The dust bin of our floor robot needs a cover that a child can take off but a fall in the kitchen does not. Datum: the bin's rim face, z 0, on its mid-plane, with y 0 at the front wall's outside. The bin is 164 mm wide to y 72; behind that a 60 mm duct, its rear corners rounded to 24 mm, runs to y 147. Walls are 1.4 mm, and the rim stands out 3 mm all round. At y 36 on each side the rim's edge, x ±84.9, reaches down to z -8.7 over 16 mm. Beside it the robot's shell has a finger hollow out to x 98 and down to z -17.7. Ribs of the robot's lid pass at z 1.5. A filter cassette stands across the bin between y 60.4 and 63.6 at the rim; its top edge must be held, and the felt on its rear face pressed by 0.2 mm. Suction is 200 Pa. Quantity: 200,000 a year.

The lid's ribs leave 1.5 mm, so the plate is 1.4 mm thick. Suction pulls it down with about 3 N at most, which helps it seal. A tapered lip 1.6 mm deep centres it in the bin with 0.2 mm to spare.

Two hooks hold it; a fall must test them. Each is an arm 16 mm wide and about 1 mm thick, with a 6 mm barb nearly 9 mm below the rim that bites about 0.5 mm. Bending it that far strains the root by 1.5 x 1 x 0.5 / 8.8² = 1%, which PP takes at every emptying. Below the barb the arm flares into a tab: it leads the hook over the rim, and a finger behind it pulls it off once the bin is out of the robot. In the hollow only 2.8 mm is left under the tab, too little for a finger.

Two ribs, 2.8 mm deep, continue the filter's groove across the top, so dust can't pass over the felt. Windows through the plate let the mould form the barbs without slides.

CAD program (CadQuery, mm):

```python
"""Bin cover, drawn where it sits in the robot: the brief's datum is at y -58, z 60.7."""

import math
import cadquery as cq

DRAFT, FINE_DRAFT, SHUT_DRAFT = 1.0, 0.6, 4.0
FAR = 220  # beyond every piece
TOP = 65

BIN_W, BIN_Y, BIN_Z, BIN_WALL, BIN_RIM = 164, (-58, 14), (16.8, 60.7), 1.4, 3
DUCT_W = 60
DUCT_Y = 89
HOOK_W, BARB_W, HOOK_BITE, HOOK_Z, TAB_Z, TAB_FLARE = 16, 6, 0.65, 52, 45.8, 2  # the cover's hooks end in flared tabs
SCOOPS = [(side * BIN_W / 2, -22) for side in (1, -1)]
FILTER_T = 1.6
FELT_T = 1
FELT_SQUEEZE = 0.2
FILTER_BACK = 5.2  # foot of the seat that the filter's felt is pressed on
FILTER_FRONT = FILTER_BACK - FELT_T + FELT_SQUEEZE - FILTER_T


def lean(height, angle=DRAFT):
    return abs(height) * math.tan(math.radians(angle))


def prism(width, ys, radius, grow, z0, z1, draft=DRAFT):
    """A rounded rectangle between two y, grown by grow at z0 and narrowing toward z1."""
    def oblong(grow):
        size = width + 2 * grow, ys[1] - ys[0] + 2 * grow
        return cq.Sketch().rect(*size).vertices().fillet(radius + grow)

    end = oblong(grow - lean(z1 - z0, draft)).moved(cq.Location((0, 0, z1 - z0)))
    return (
        cq.Workplane("XY")
        .placeSketch(oblong(grow), end)
        .loft(ruled=True)
        .translate((0, sum(ys) / 2, z0))
    )


def bin_outline(grow, z0, z1, draft=DRAFT):
    body = prism(BIN_W, BIN_Y, 6, grow, z0, z1, draft)
    duct = prism(DUCT_W, (BIN_Y[1] - 40, DUCT_Y), 24, grow, z0, z1, draft)
    return body.union(duct)


BIN_EDGE = BIN_W / 2 + BIN_RIM


def hook_windows(reach):
    """The window over each barb of the cover, out to reach beyond the bin's rim."""
    y, low, half = SCOOPS[0][1], HOOK_Z - 0.1, BARB_W / 2 + 0.2
    tip, flare = BIN_EDGE - HOOK_BITE - 0.2, lean(TOP - low, SHUT_DRAFT)
    across = (
        cq.Workplane("YZ")
        .polyline([(y - half, low), (y + half, low), (y + half + flare, TOP), (y - half - flare, TOP)])
        .close()
        .extrude(FAR, both=True)
    )
    window = (
        cq.Workplane("XZ", origin=(0, y, 0))
        .polyline([
            (tip, low),
            (BIN_EDGE + reach, low),
            (BIN_EDGE + reach + lean(TOP - low, FINE_DRAFT), TOP),
            (tip - flare, TOP),
        ])
        .close()
        .extrude(6, both=True)
        .intersect(across)
    )
    return window.union(window.mirror("YZ"))


def filter_flare(z):
    """How far each face of the filter's groove has drawn back at a height."""
    return lean(z - BIN_Z[0] - 1, FINE_DRAFT)


seat, top, edge, y = BIN_Z[1], BIN_Z[1] + BIN_WALL, BIN_EDGE, SCOOPS[0][1]
cover = (
    bin_outline(-BIN_WALL - 0.2, seat, seat - 1.6, draft=20)
    .cut(bin_outline(-BIN_WALL - 1.7, seat - 1.6, seat))
    .union(bin_outline(BIN_RIM, seat, top))
)

# Two ribs carry the filter's groove across the top, and press its felt there
rib = [(0, seat + 0.5), (0.02, seat - 1.6), (0.55, seat - 2.8), (1.35, seat - 2.8), (1.4, seat + 0.5)]
for way, face in ((1, FILTER_BACK), (-1, FILTER_FRONT)):
    cover = cover.union(
        cq.Workplane("YZ")
        .polyline([(face + way * (filter_flare(seat) + u), z) for u, z in rib])
        .close()
        .extrude(BIN_W / 2 - 2.3, both=True)
    )

# hooks that catch under the bin's rim; their tabs lead them over it, and a finger pulls them off
knee = HOOK_Z - 2.6
arm = [(-1, top), (1.3, top), (1.4, knee), (TAB_FLARE + 1.1, TAB_Z), (TAB_FLARE, TAB_Z), (0.4, knee), (0.3, seat), (-1, seat)]
barb = [(0.8, seat), (-HOOK_BITE, seat), (-HOOK_BITE, HOOK_Z - 0.5), (0.6, knee - 0.3), (0.8, knee - 0.3)]
for profile, width in ((arm, HOOK_W), (barb, BARB_W)):
    piece = (
        cq.Workplane("XZ", origin=(0, y, 0))
        .polyline([(edge + x, z) for x, z in profile])
        .close()
        .extrude(width / 2, both=True)
    )
    cover = cover.union(piece).union(piece.mirror("YZ"))

result = cover.cut(hook_windows(0.15))
```
